Cables and hoses reach a robot's moving carriage in a flat ribbon. They end there in a row of sockets, so that each can be unplugged alone. This part carries the sockets.
Datum: the underside of the carriage's platform, and the middle of the ribbon's clamp.
- Platform ear: a flat upright face from 0 to 35 high, from 28 left to 23 right. Two M3 threads 18.5 to each side, 17.5 up. The clamp, 44 × 12 × 7, is held by the same screws, in front.
- At 28 left the platform juts forward, with a 6.5 mm radius in the corner.
- Eight sockets and unions with adhesive bases, 62 mm wide in all and centred, occupy 17 to 45 below the datum; one more sits behind.
- The body's cover is 35 to the right.
- Plugs are pushed and pulled by hand. 150 a year.

The sockets need a flat face that hangs below the platform, and the ear's face is already in the right plane. So the part stays flat: 2 mm 5052 sheet, laser cut, with no bend.

It has two widths. The lower part is 62.5 mm wide for the 62 mm row and reaches 47 mm below the platform, just past the longest union. It stops 1 mm under the platform, because at full width it would run into the part that juts forward. Above that a 44 mm tongue lies on the ear. Its left edge is 21.5 mm from the middle, exactly where the corner's radius ends, so it lies flat.

The tongue is trapped between clamp and ear, so the clamp's two screws hold it through Ø3.4 holes and it needs none of its own.

CAD program (CadQuery, mm):

```python
"""Socket plate. Drawn lying on its front: y = 0 is its lower edge, 47 below the platform's underside, and x runs to the left from the clamp's middle.
It hangs from the carriage's clamp, and carries the sockets in which the ribbon ends."""

import cadquery as cq

DECK_Z = 200
DECK_T = 35
UNDER_Z = DECK_Z - DECK_T
PANEL_T = 2
CLAMP_X = 80
CLAMP = (44, 12, 7)
CLAMP_HOLES = (-18.5, 18.5)
SOCKET_PLATE_XS = (49, 111.5)
SOCKET_PLATE_ZS = (118, 190)
CLEAR = {2: 2.4, 3: 3.4, 4: 4.5, 5: 5.5, 6: 6.6}

(left, right), (low, high) = [CLAMP_X - x for x in SOCKET_PLATE_XS], SOCKET_PLATE_ZS
half, step = CLAMP[0] / 2 - 0.5, UNDER_Z - 1 - low

result = (
    cq.Workplane("XY")
    .polyline([(right, 0), (left, 0), (left, step), (half, step), (half, high - low), (-half - 1, high - low), (-half - 1, step), (right, step)])
    .close()
    .extrude(PANEL_T)
    .edges("|Z")
    .fillet(1)
    .faces(">Z")
    .workplane(origin=(0, 0, 0))
    .pushPoints([(x, DECK_Z - DECK_T / 2 - low) for x in CLAMP_HOLES])
    .hole(CLEAR[3])
)
```
